The front bumper bar of a robot cart is 22 mm high, and at each end its last 46 mm sweep back by 35 degrees round a 30 mm outer radius; this swept face needs a soft covering, 200 pieces a year for both ends together. On the straight part it meets a rubber strip, 22 high and 18 deep, whose end is cut at 17.5 degrees. People's legs and door frames touch it first, the drives can push with 800 N before the cart stops, and it stays outdoors all year.

It has to give way before the steel behind it does any harm, and it must join the straight strip without a step. A hollow D section of EPDM, 22 x 18 mm, does both. EPDM stands up to sun and rain.

The walls are 3 mm, round a hollow 12 mm deep that can close up under a knock. The front corners have 10 mm radii, so there is no edge to catch a leg. The back is flat for gluing along the bar.

The length is 46 mm at the back. One end is mitred by 17.5 degrees, half the sweep, so the two strips meet face to face; the other end is square. The section is the same either way up, so one cut piece serves both ends.

At the bend the bar is rounded and the strip is straight. Up to 1.5 mm of gap remains there for the glue to fill.

CAD program (CadQuery, mm):

```python
"""Bumper end rubber."""

import math
import cadquery as cq

BAR_H = 22
BAR_WING = 46
BAR_SWEEP = 35

RUBBER_H = 18
length = BAR_WING
mitres = (BAR_SWEEP / 2, 0)

start, end = [(RUBBER_H + 1) * math.tan(math.radians(a)) for a in mitres]

section = (
    cq.Workplane("XY")
    .box(RUBBER_H, BAR_H, 4 * length, centered=(False, True, True))
    .edges("|Z and >X")
    .fillet(10)
)
hollow = (
    cq.Workplane("XY")
    .box(RUBBER_H - 6, 16, 4 * length, centered=(False, True, True))
    .edges("|Z and >X")
    .fillet(7)
    .translate((3, 0, 0))
)
mitred = (
    cq.Workplane("XZ")
    .polyline([(0, 0), (RUBBER_H + 1, -start), (RUBBER_H + 1, length + end), (0, length)])
    .close()
    .extrude(BAR_H, both=True)
)

result = section.cut(hollow).intersect(mitred)
```
